A plate is needed to join a camera head to the top of its lifting column and to carry up two cable chains. From the column's axis: the tube below is 142 mm square with M6 ports at (±61, ±61). The head's flat foot, 170 × 184 mm, lies on top and is held by four M8 screws at (±73, ±83) that reach 10 mm below it. The chains end underneath at (149.5, −124) and (−149.5, 124), each on a 64 × 40 mm foot with two M5 screws 50 mm apart along x, and a 23 mm wide row of cables rises through each foot. The head weighs 650 N loaded, and a push at the lens adds 80 N m. Hands come near the edges. Forty a year.

Everything meets on two parallel faces, so the cap is one flat piece: 12 mm 6061-T6, laser-cut, then drilled, tapped and countersunk. A body of 170 × 184 mm matches the head's foot, and two wings at opposite corners reach out to the chains.

The M8 threads set the thickness: the screws get their full 10 mm. Bending is slight. They sit 22 mm outside the M6 screws, which hold the plate down on the tube, and 80 N m over 166 mm pulls with 480 N a side: 480 × 22/(170 × 12²/6) = 2.6 MPa.

The M6 screws into the tube are countersunk, because the head's foot covers them. Each wing is 50 mm wide round a 26 mm cable hole, which leaves 12 mm on both sides, and has two M5 threads for the chain. The outline and the cable holes are chamfered by 0.3 mm on both faces.

The part in CadQuery (millimetres):

```python
"""Column cap. z runs up the column's axis from the floor; the tube below ends at 893."""

import math
import cadquery as cq

CLEARANCE = {3: 3.4, 4: 4.5, 5: 5.5, 6: 6.6, 8: 9}
CUT_EDGE_BREAK = 0.3  # on sheet, plate and bar that hands meet, where it is too large to tumble
TUBES = {"outer": (190, 72, 619), "middle": (166, 239, 752), "inner": (142, 348, 893)}  # across, bottom, top
PORT_INSET = 10
CAP_LOW = TUBES["inner"][2]
CAP_TOP = 905
CAP_HALF = (85, 92)
HEAD_SCREWS = [(x, y) for x in (-73, 73) for y in (-83, 83)]
CHAIN_REACH = 149.5
CHAIN_Y = -124
CHAIN_EARS = 25


def ports(tube):
    reach = TUBES[tube][0] / 2 - PORT_INSET
    return [(x, y) for x in (-reach, reach) for y in (-reach, reach)]


def at_corners(corners, radius):
    """A filter for the upright edges at the corners (x, y, radius) of this radius."""
    points = [(x, y) for x, y, r in corners if r == radius]
    return lambda edge: any(math.hypot(edge.Center().x - x, edge.Center().y - y) < 0.01 for x, y in points)


def column_cap_blank():
    (x, y), reach = CAP_HALF, CHAIN_REACH
    half = [
        (-x, -y, 10),
        (x - 25, -y, 10),
        (reach - 40, CHAIN_Y - 25, 20),
        (reach + 36, CHAIN_Y - 25, 20),
        (reach + 36, CHAIN_Y + 25, 20),
        (reach - 25, CHAIN_Y + 25, 10),
        (x, 30 - y, 10),
    ]
    corners = half + [(-px, -py, r) for px, py, r in half]
    return (
        cq.Workplane("XY", origin=(0, 0, CAP_LOW))
        .polyline([(px, py) for px, py, _ in corners])
        .close()
        .extrude(CAP_TOP - CAP_LOW)
        .edges("|Z")
        .filter(at_corners(corners, 10))
        .fillet(10)
        .edges("|Z")
        .filter(at_corners(corners, 20))
        .fillet(20)
    )


chains = [(CHAIN_REACH, CHAIN_Y), (-CHAIN_REACH, -CHAIN_Y)]
ears = [(x + dx, y) for x, y in chains for dx in (-CHAIN_EARS, CHAIN_EARS)]

# The outline and the chain holes have their edges broken, the screw holes do not
sheet = (
    column_cap_blank()
    .faces(">Z")
    .workplane(origin=(0, 0, CAP_TOP))
    .pushPoints(chains)
    .hole(26)
    .faces("<Z or >Z")
    .edges()
    .chamfer(CUT_EDGE_BREAK)
)

result = (
    sheet.faces(">Z")
    .workplane(origin=(0, 0, CAP_TOP))
    .pushPoints(ports("inner"))
    .cskHole(CLEARANCE[6], 2.24 * 6, 90)  # for ISO 10642 heads
    .pushPoints(HEAD_SCREWS)
    .hole(8)
    .pushPoints(ears)
    .hole(5)
)
```
